- Rotating top of an outrunner motor on a quadcopter. It joins the magnet ring, the shaft and the propeller.
- Datum: upper end of the steel magnet ring, which is 101 bore and 104 outside. Heights are upward.
- Inside: the windings reach to -5.5, out to 46 radius; a fixed bearing tube 30 across reaches to -3. The magnets in the ring reach to -7.
- Shaft: a 14.04 mm seat with an 18 mm head above it, which bears on this part's top at +12.
- Propeller: also seats at +12, on four M4 screws on a 44 x 22 mm rectangle.
- Loads: 200 N of thrust, 8.5 N m peak torque, 4,100 rpm.
- Cooling air comes up past the windings and has to get out here, with rain kept from falling straight in.
- 600 a year.

Runout matters most at 4,100 rpm, so this is a lathe part in 6061: ring spigot, recess and shaft bore are turned in one chucking.

The spigot enters the magnet ring by 4 mm, with 0.06 mm of play for adhesive. Above it a 2.5 mm disc spans to the centre. There it thickens to 7.5 mm over 58 mm diameter, enough for the M4 threads and for the shaft's press in the 14 mm bore.

Air leaves sideways instead of through the top. A groove 2.5 mm high runs round the rim, and six milled slots open it to the inside. Spinning throws the air out, and rain has no straight way down through the slots. The slots leave six ribs, each about 13 mm wide and 2 thick. They carry the torque between ring and centre: 8.5 N m at 49.5 mm is only 172 N.

The disc is closed between the seat and the rim. Two 6 mm holes there would add only a ninth to the slots' area, and rain would fall through them straight on the windings. Turned edges are broken by 0.3 to 1 mm. Tumbling does the milled ones, and the two turned ones that are drawn sharp, at the recess's mouth and the bore's lower end.

The model, in CadQuery:

```python
"""Motor bell, about the rotor's axis. The brief's datum, the upper end of the magnet ring, is at z = 81."""

import math

import cadquery as cq

SIDES = (1, -1)


def corners(x, y, about=(0, 0)):
    return [(about[0] + i * x, about[1] + j * y) for i in SIDES for j in SIDES]


def polar(radius, angle):
    return (radius * math.cos(math.radians(angle)), radius * math.sin(math.radians(angle)))


MOTOR_D = 104
RING_TOP_Z = 81
RING_BORE = 101
BELL_Z = 88
SEAT_Z = 93
SEAT_D = 58
BELL_INSIDE_Z = 85.5
BELL_BORE = 14
VENTS = 6
GROOVE_Z, GROOVE_H, GROOVE_D, OUTLET_R, OUTLET_ARC, OUTLET_CUTTER = 82, 2.5, 101, 57.5, 32, 20  # the bell throws its cooling air out through the groove
EDGE_BREAK = 0.3  # on the shoulder over the magnet ring, and on the groove's edges
HUB_SCREWS = corners(22, 11)

# closed outline, the points are radius and height
BELL_RIM = [(RING_BORE / 2 - 0.5, RING_TOP_Z - 4), (RING_BORE / 2 - 0.03, RING_TOP_Z - 3.5), (RING_BORE / 2 - 0.03, RING_TOP_Z),
            (MOTOR_D / 2 - EDGE_BREAK, RING_TOP_Z), (MOTOR_D / 2, RING_TOP_Z + EDGE_BREAK)]
BELL_GROOVE = [(MOTOR_D / 2, GROOVE_Z - EDGE_BREAK), (MOTOR_D / 2 - EDGE_BREAK, GROOVE_Z), (GROOVE_D / 2, GROOVE_Z),
               (GROOVE_D / 2, GROOVE_Z + GROOVE_H), (MOTOR_D / 2 - EDGE_BREAK, GROOVE_Z + GROOVE_H), (MOTOR_D / 2, GROOVE_Z + GROOVE_H + EDGE_BREAK)]
BELL_TOP = [(MOTOR_D / 2, BELL_Z - 1), (MOTOR_D / 2 - 1, BELL_Z), (SEAT_D / 2, BELL_Z), (SEAT_D / 2, SEAT_Z - 0.5), (SEAT_D / 2 - 0.5, SEAT_Z)]
BELL_INSIDE = [(BELL_BORE / 2 + 0.7, SEAT_Z), (BELL_BORE / 2, SEAT_Z - 0.7), (BELL_BORE / 2, BELL_INSIDE_Z), (48.5, BELL_INSIDE_Z), (48.5, RING_TOP_Z - 4)]

bell = (
    cq.Workplane("XZ")
    .polyline(BELL_RIM + BELL_GROOVE + BELL_TOP + BELL_INSIDE)
    .close()
    .revolve(360, (0, 0), (0, 1))
)

# propeller seat, four M4 on 44 x 22
bell = bell.cut(
    cq.Workplane("XY", origin=(0, 0, SEAT_Z)).pushPoints(HUB_SCREWS).circle(2).extrude(-10)
)

# arc-shaped outlet with round ends
inner_r = OUTLET_R - OUTLET_CUTTER / 2
outer_r = OUTLET_R + OUTLET_CUTTER / 2
outlet = (
    cq.Workplane("XY", origin=(0, 0, GROOVE_Z))
    .moveTo(inner_r, 0)
    .threePointArc(polar(inner_r, OUTLET_ARC / 2), polar(inner_r, OUTLET_ARC))
    .tangentArcPoint(polar(outer_r, OUTLET_ARC), relative=False)
    .threePointArc(polar(outer_r, OUTLET_ARC / 2), (outer_r, 0))
    .tangentArcPoint((inner_r, 0), relative=False)
    .close()
    .extrude(GROOVE_H)
)
for k in range(VENTS):
    bell = bell.cut(outlet.rotate((0, 0, 0), (0, 0, 1), 360 * k / VENTS))

result = bell
```
